A levelling rod on a robot arm needs a fixed anchor that stands up from the turret. The turret gives a flat upright pad with two 10 mm dowel holes, 32 mm apart on a level line. Taking the rear hole as datum, five M8 threads lie at (3, 15), (29, 15), (−2, −15), (16, −15) and (34, −15) mm, ahead and up, and the pad ends 27 mm above it. The rod's pin has its axis at (32, 177). Its 42 mm flange, with six M5 threads on a 30 mm circle, must seat 29 mm out from the pad. The rod pulls or pushes with up to 4.6 kN, at worst almost level. The robot's lower arm swings to within 50 mm of the pin's axis, in front. Oily hall; 400 a year.

The rod's 4.6 kN, 177 mm above the dowels, tries to turn the post on its pad with 0.81 kN m. Five M8 screws clamp it, and two hardened dowels share what friction doesn't hold. If they took it all, each would carry 25 kN, about 325 MPa in shear.

Ductile iron gives a stiff post at low cost. It is sand cast flat, 36 mm thick after its back is faced, with draft to both sides of a parting. The head is 29 mm in radius round the pin, well clear of the swinging arm. A window through the middle saves iron where a solid web adds little to bending strength.

The pin's flange sits in a bored seat 7 mm deep, which locates it and takes the side force. Its six screws come from the back through counterbores, so nothing stands out on the rod's side.

The model, in build123d:

```python
"""Rod post, placed as on the robot: x is forward from the waist's axis, z up from the robot's foot.
The turret's pad is at y = -40, its rear dowel hole at x = -137, z = 313; the rod's pin points to -y."""

from math import asin, atan2, cos, degrees, dist, radians, sin, tan
from typing import NamedTuple
from build123d import *

class Holes(NamedTuple):
    """Like holes in one face. way: where the face looks; level: its place on that axis; spots: the other two coordinates."""
    way: str
    level: float
    spots: list
    d: float
    depth: float
    kind: str = "drill"  # drill, tap, ream, bore (H7) or pocket
    through: bool = False
    sink: tuple = (0, 0)  # counterbore: diameter, depth
    lead: float = 0  # chamfer at the mouth
    pitch: float = 0  # if the thread isn't coarse
    turn: float = 0  # of the face, about z
    point: float = 140  # of the drill


class Flat(NamedTuple):
    """A milled face: the stock over it is taken off inside the outline."""
    way: str
    level: float
    outline: list
    stock: float


def polar(r, angle, centre=(0, 0)):
    return centre[0] + r * cos(radians(angle)), centre[1] + r * sin(radians(angle))


def ring(r, count, first=0, centre=(0, 0)):
    return [polar(r, first + 360 * k / count, centre) for k in range(count)]


def oblong(u0, v0, u1, v1, r):
    """Outlines are belts laid anticlockwise round circles (u, v, radius); a negative radius is a hollow."""
    return [(u0 + r, v0 + r, r), (u1 - r, v0 + r, r), (u1 - r, v1 - r, r), (u0 + r, v1 - r, r)]


SHOULDER = (160, 380)  # x and z of the lower arm's axis
REAR_LEVER = (-265, 110)
DRAFT = 1.5
STOCK = 3
PITCH = {3: 0.5, 4: 0.7, 5: 0.8, 6: 1, 8: 1.25, 10: 1.5, 12: 1.75, 16: 2}
CLEAR = {3: 3.4, 4: 4.5, 5: 5.5, 6: 6.6, 8: 9, 10: 11, 12: 13.5}
POST_BACK, PIN_FACE = -40, -76
POST_SPOTS = [(-134, 328), (-108, 328), (-139, 298), (-121, 298), (-103, 298)]
POST_DOWEL_SPOTS = [(-137, 313), (-105, 313)]
POST_DOWEL = (10, 40)
PIN_FLANGE = 42
PIN_SUNK = 7
PIN_PCD = 30
POST_PIN = (SHOULDER[0] + REAR_LEVER[0], SHOULDER[1] + REAR_LEVER[1])
POST_OUTLINE = [(-145, 293, 7), (-98, 293, 7), (*POST_PIN, 29), (-51, 380, 100)]
POST_SLOT = [(-122, 364, 11), (-112, 452, 9)]
POST_PARTING = -58
POST_FACE = Flat("+Y", POST_BACK, oblong(-166, 272, -66, 530, 26), STOCK)
POST_SCREWS = Holes("-Y", PIN_FACE, POST_SPOTS, CLEAR[8], POST_BACK - PIN_FACE, through=True, sink=(14, 9))
POST_DOWELS = Holes("-Y", PIN_FACE, POST_DOWEL_SPOTS, POST_DOWEL[0], POST_BACK - PIN_FACE, "ream", True, lead=0.5)
POST_PIN_SEAT = Holes("-Y", PIN_FACE, [POST_PIN], PIN_FLANGE, PIN_SUNK, "bore", lead=0.5)
POST_PIN_SCREWS = Holes("+Y", POST_BACK, ring(PIN_PCD / 2, 6, 30, POST_PIN), CLEAR[5], POST_BACK - PIN_FACE - PIN_SUNK, through=True, sink=(9.5, 7))
WAYS = {"+X": (1, 0, 0), "-X": (-1, 0, 0), "+Y": (0, 1, 0), "-Y": (0, -1, 0), "+Z": (0, 0, 1), "-Z": (0, 0, -1)}


def spot(way, level, u=0, v=0):
    return Vector({"X": (level, u, v), "Y": (u, level, v), "Z": (u, v, level)}[way[-1]])


def facing(way, level, u=0, v=0):
    """A place on a face, with z out of it."""
    return Plane(spot(way, level, u, v), x_dir=(0, 1, 0) if way[1] == "X" else (1, 0, 0), z_dir=WAYS[way]).location


def outward(way):
    return 1 if way[0] == "+" else -1


def belt(outline, grow=0):
    """The arcs of an outline as (start, middle, end, centre, radius); straight lines join them."""
    circles = [(u, v, r + grow) for u, v, r in outline]
    normals = [degrees(atan2(b[1] - a[1], b[0] - a[0]) + asin((a[2] - b[2]) / dist(a[:2], b[:2]))) - 90 for a, b in zip(circles, circles[1:] + circles[:1])]
    arcs = []
    for (u, v, r), first, last in zip(circles, normals[-1:] + normals[:-1], normals):
        sweep = (last - first) % 360 if r > 0 else -((first - last) % 360)
        arcs.append((*(polar(r, first + f * sweep, (u, v)) for f in (0, 0.5, 1)), (u, v), r))
    return arcs


def rim(outline, axis, level, grow=0):
    if len(outline) == 1:
        u, v, r = outline[0]
        return Wire.make_circle(r + grow, Plane(facing("+" + axis[-1], level, u, v)))
    arcs = [[spot(axis, level, *p) for p in arc[:3]] for arc in belt(outline, grow)]
    return Wire([edge for arc, after in zip(arcs, arcs[1:] + arcs[:1]) for edge in (Edge.make_three_point_arc(*arc), Edge.make_line(arc[2], after[0]))])


def prism(outline, axis, start, end, grow=0):
    return Solid.extrude(Face(rim(outline, axis, start, grow)), spot(axis, end - start))


def drafted(outline, axis, start, end, edge=0, draft=DRAFT, grow=0):
    """An outline drawn from start to end with foundry draft, its far edge rounded."""
    body = Solid.make_loft([rim(outline, axis, start, grow), rim(outline, axis, end, grow - abs(end - start) * tan(radians(draft)))], ruled=True)
    top = body.faces().sort_by(Axis((0, 0, 0), spot(axis, end - start)))[-1]
    return body.fillet(edge, top.edges()) if edge else body


def window(outline, axis, low, parting, high):
    """A cast opening, narrowest at the parting."""
    return drafted(outline, axis, parting, low, draft=-2).fuse(drafted(outline, axis, parting, high, draft=-2))


def pilot(holes):
    """Diameter and depth of what is drilled before a tap or a reamer."""
    if holes.kind == "ream":
        return holes.d - (0.2 if holes.d < 13 else 0.5), holes.depth + 1
    pitch = holes.pitch or PITCH[holes.d]
    return round(holes.d - pitch + 0.01, 1), holes.depth + 2 * pitch


def hole_profile(holes):
    """(radius, depth) down one hole, from its mouth to its axis."""
    r, (sink_d, sink_depth) = holes.d / 2, holes.sink
    points = [(sink_d / 2, 0), (sink_d / 2, sink_depth), (r, sink_depth)] if sink_d else [(r + holes.lead, 0), (r, holes.lead)] if holes.lead else [(r, 0)]
    points.append((r, holes.depth))
    if holes.through or holes.kind in ("bore", "pocket"):
        return points + [(0, holes.depth)]
    if holes.kind != "drill":
        d, depth = pilot(holes)
        points += [(d / 2, holes.depth), (d / 2, depth)]
    return points + [(0, points[-1][1] + points[-1][0] / tan(radians(holes.point / 2)))]


def machined(*features):
    """What the cutters take out for these holes and faces."""
    cuts = []
    for f in features:
        if isinstance(f, Flat):
            cuts.append(prism(f.outline, f.way, f.level, f.level + outward(f.way) * (f.stock + 0.5)))
        else:
            cutter = Solid.revolve(Face(Wire.make_polygon([(0, 0, 0), *((r, 0, -z) for r, z in hole_profile(f))])), 360, Axis.Z)
            cuts += [Rot(0, 0, f.turn) * facing(f.way, f.level, *p) * cutter for p in f.spots]
    return cuts


def post_body():
    with BuildPart() as body:
        add(drafted(POST_OUTLINE, "Y", POST_PARTING, PIN_FACE, 4))
        add(drafted(POST_OUTLINE, "Y", POST_PARTING, POST_BACK + STOCK, 3))
        add(window(POST_SLOT, "Y", PIN_FACE - 1, POST_PARTING, POST_BACK + STOCK + 1), mode=Mode.SUBTRACT)
        fillet(body.faces().sort_by(Axis.Y)[0].inner_wires()[0].edges(), 3)
    return body.part


with BuildPart() as post:
    add(post_body())
    add(machined(POST_FACE, POST_PIN_SEAT), mode=Mode.SUBTRACT)
    add(machined(POST_SCREWS, POST_DOWELS, POST_PIN_SCREWS), mode=Mode.SUBTRACT)

result = post.part
```
